- Front panel for a chiller's display, keys and mains switch. With the grille below taken off, no finger may reach the mains parts behind.
- Datum: x to the right of the middle, y back from the front face, z up from the bench.
- Side walls: inner faces x ±80, M4 screws from outside at y 28, z 325 and 387.
- Cover edge above: z 403.8. Grille below: z 308.7.
- Behind the grille, a magnetic catch reaches y 15 and z 299.4. It stands on a plate at z 286.4.
- A film covers the controls. Display filter 68 × 21 mm at (-24.5, 376.5). Embossed keys, 12.4 mm at the foot, at (-46, 345), (21, 345), (-12.5, 355.5) and (-12.5, 334.5). Four 4 mm light pipes at z 345, x -29 to 4.
- Display board: M3 screws at x -59.5 and 34.5, z 331.5 and 358.5.
- Snap-in switch: opening 22 wide, 28.5 high, at (62, 372).
- Protective earth: pressed-in M4 stud in the right side flange at y 14, z 341, pointing inwards. Its 8 mm serrated washer needs bare steel.
- 1,000 a year.

The hard part is the lower edge, where the grille comes off with mains parts just above. I let the panel close that gap itself.

- **Apron.** The lower lip runs back to y 20, behind the catch, and turns down 23 mm. It ends 1.5 mm above the plate and 2.9 mm from each side wall, too narrow for a finger.
- **Sheet.** It is 1.21 mm steel, laser-cut, folded and powder coated, with the inside masked round the earth stud. Side flanges 36 mm deep reach the screws and have holes for pressed-in nuts, so no screw shows in front.
- **Seams.** The face spans z 309.7 to 402.8, which leaves 1 mm to the grille and to the cover.
- **Keys.** The holes are 17 mm. This leaves a free ring of film 2.3 mm wide round each key, so that it can flex.
- **Display.** A 69 × 22 mm window takes the filter with 0.5 mm all round.

CAD program (CadQuery, mm):

```python
"""Control panel."""

import math

import cadquery as cq

HEIGHT = 420
SIDES = (-1, 1)
T = 1.21  # 18 gauge
BROW = 16.2  # the cover's edge over the control panel
PANEL_W, PANEL_LIP, SEAM_Z, SEAM = 160, 12, 309.2, 1
APRON_Y, APRON_H = 20, 23  # the control panel's lower lip turns down behind the catch
CLINCH_M4 = 5.4
STANDOFF_D = 4.2
OVERLAY_X = -12.5
OVERLAY_Z = 357
WINDOW = (-12, 19.5)
WINDOW_W = 64
WINDOW_H = 17
KEY_ROW = -12
LAMP_HOLE = 4
KEYS = [(-33.5, KEY_ROW), (33.5, KEY_ROW), (0, KEY_ROW + 10.5), (0, KEY_ROW - 10.5)]
LAMPS = [(11 * (k - 1.5), KEY_ROW) for k in range(4)]
SWITCH_X = 62
SWITCH_Z = 372
SWITCH_CUT = (28.5, 22)
DISPLAY_HOLES = [(x, KEY_ROW + y) for x in (-47, 47) for y in (-13.5, 13.5)]
EARTH_HOLE = 4
X, Y, Z = cq.Vector(1, 0, 0), cq.Vector(0, 1, 0), cq.Vector(0, 0, 1)
PANEL_SCREWS = [(28, z) for z in (325, 387)]


def flange(corner, out, up, width, height):
    """A square bend and its leg. The sheet runs along `out` to `corner`, the middle of the outside edge, and turns to `up`."""
    outer = 2 * T
    c = math.sqrt(0.5)
    return (
        cq.Workplane(cq.Plane(origin=corner, xDir=out, normal=out.cross(up)))
        .moveTo(-outer, 0)
        .threePointArc((-outer + outer * c, outer - outer * c), (0, outer))
        .lineTo(0, height)
        .lineTo(-T, height)
        .lineTo(-T, outer)
        .threePointArc((-outer + T * c, outer - T * c), (-outer, T))
        .close()
        .extrude(width / 2, both=True)
    )


low, high, width = SEAM_Z + SEAM / 2, HEIGHT - BROW - SEAM, PANEL_W - 4 * T - 1
middle = (low + high) / 2

panel = cq.Workplane("XY", origin=(0, T / 2, middle)).box(PANEL_W - 4 * T, T, high - low - 4 * T)
for s, z, lip in zip(SIDES, (low, high), (APRON_Y - 2 * T, PANEL_LIP)):
    panel = panel.union(flange((0, 0, z), Z * s, Y, width, lip))
    panel = panel.union(flange((s * PANEL_W / 2, 0, middle), X * s, Y, high - low - 4 * T - 1, 36))
# shuts off the mains parts while the grille is off
panel = panel.union(flange((0, APRON_Y, low + T), Y, Z * -1, width, APRON_H))

overlay = cq.Workplane("XZ", origin=(OVERLAY_X, 0, OVERLAY_Z))
window = (
    overlay.center(*WINDOW)
    .rect(WINDOW_W + 5, WINDOW_H + 5)
    .extrude(-T)
    .edges("|Y")
    .fillet(1)
)
keys = overlay.pushPoints(KEYS).circle(8.5).extrude(-T)  # lets the film flex onto the key switch
lamps = overlay.pushPoints(LAMPS).circle(LAMP_HOLE / 2).extrude(-T)
standoffs = overlay.pushPoints(DISPLAY_HOLES).circle(STANDOFF_D / 2).extrude(-T)
switch = (
    cq.Workplane("XZ", origin=(SWITCH_X, 0, SWITCH_Z))
    .rect(SWITCH_CUT[1], SWITCH_CUT[0])
    .extrude(-T)
)
panel = panel.cut(window).cut(keys).cut(lamps).cut(standoffs).cut(switch)

screws = cq.Workplane("YZ").pushPoints(PANEL_SCREWS).circle(CLINCH_M4 / 2).extrude(PANEL_W, both=True)
earth = (
    cq.Workplane("YZ", origin=(PANEL_W / 2, 14, 341))
    .circle(EARTH_HOLE / 2)
    .extrude(7, both=True)
)
panel = panel.cut(screws).cut(earth)

result = panel
```
